- Closes the outer end of a drone's motor pod against rain, dust and knocks.
- Datum: the centre of the pod's end face; x sideways, y up.
- Pod opening: within 103 mm of width and 101 of height. The arm's tube ends 41 mm inside.
- Controller cases: one on each side of the pod, ends flush with the pod's, reaching from x = ±55 to ±72 beside the opening. Each is tapped M4 at x = ±63, y = -22, 0 and 22, with 8 mm of thread.
- Load: only handling and vibration; the arm's lift doesn't pass through it.
- It hangs at the far end of the arm, so mass counts.
- Must come off with a hex key for access to the leads.
- 400 a year.

Nothing loads this cover but hands and vibration, so it should be light and stiff. I mill it from 6061, 150 × 108 mm with its corners cut off, which covers the opening and laps over the cases' ends.

The flange is 4 mm thick, enough under the six M4 heads. A flat plate of that thickness could drum, so the middle is dished: it rises to 9 mm over a width of 84 mm and is hollowed from behind by 5.5 mm, over 70 × 88. That leaves a 3.5 mm skin standing clear of the flange plane. The pocket's 9 mm corners suit a stout cutter.

The raised part has a 4 mm bevel, a shallow ring groove and five scallops on each side. Under the groove 2 mm of metal remain.

All six screws go into the controller cases, so the cap also ties their ends together across the pod. There is no gasket: it sheds rain but does not seal.

CAD program (CadQuery, mm):

```python
"""End cap."""

import cadquery as cq

BOTH = (-1, 1)
CLEAR = {3: 3.4, 4: 4.5, 5: 5.5, 6: 6.6, 8: 9, 10: 10.5, 12: 12.2}

CAP_HALF_W, CAP_HALF_H, CAP_T, CAP_BOSS_T, CAP_BOSS_W, CAP_RING_D, CAP_RING_W = 75, 54, 4, 9, 84, 68, 4
CAP_SCREW_Y, CAP_SCREW_Z = 63, (-22, 0, 22)
SCALLOPS, SCALLOP_PITCH, SCALLOP_Y, SCALLOP_D, SCALLOP_DEPTH = 5, 13, 41, 8, 4
CAP_POCKET, CAP_POCKET_DEPTH = (70, 88), 5.5


def mirrored(half):
    """The corners of an outline that is symmetric about its first axis, from those on one side."""
    return half + [(u, -v) for u, v in half[::-1] if v]


def eighths(half_w, half_h, dx, dy):
    """A rectangle with its corners cut off."""
    return mirrored([(half_w, half_h - dy), (half_w - dx, half_h), (dx - half_w, half_h), (-half_w, half_h - dy)])


CAP_SPOTS = [(s * CAP_SCREW_Y, z) for s in BOTH for z in CAP_SCREW_Z]
CAP_SCALLOPS = [(s * SCALLOP_Y, (n - SCALLOPS // 2) * SCALLOP_PITCH) for s in BOTH for n in range(SCALLOPS)]
CAP_BEVEL, CAP_RING_DEPTH = 4, 1.5


def cap_pocket():
    return cq.Workplane("XY").rect(*CAP_POCKET).extrude(CAP_POCKET_DEPTH).edges("|Z").fillet(9)


cap = (
    cq.Workplane("XY")
    .polyline(eighths(CAP_HALF_W, CAP_HALF_H, 30, 20)).close()
    .extrude(CAP_T)
    .polyline(eighths(CAP_BOSS_W / 2, CAP_HALF_H - 2, 8, 8)).close()
    .extrude(CAP_BOSS_T)
    .faces(">Z").edges().chamfer(CAP_BEVEL)
)
ring = (
    cq.Workplane("XY", origin=(0, 0, CAP_BOSS_T))
    .circle((CAP_RING_D + CAP_RING_W) / 2)
    .circle((CAP_RING_D - CAP_RING_W) / 2)
    .extrude(-CAP_RING_DEPTH)
)
screw_holes = cq.Workplane("XY").pushPoints(CAP_SPOTS).circle(CLEAR[4] / 2).extrude(CAP_T)
scallops = (
    cq.Workplane("XY", origin=(0, 0, CAP_BOSS_T))
    .pushPoints(CAP_SCALLOPS)
    .circle(SCALLOP_D / 2)
    .extrude(-SCALLOP_DEPTH)
)

result = cap.cut(ring).cut(cap_pocket()).cut(screw_holes).cut(scallops)
```
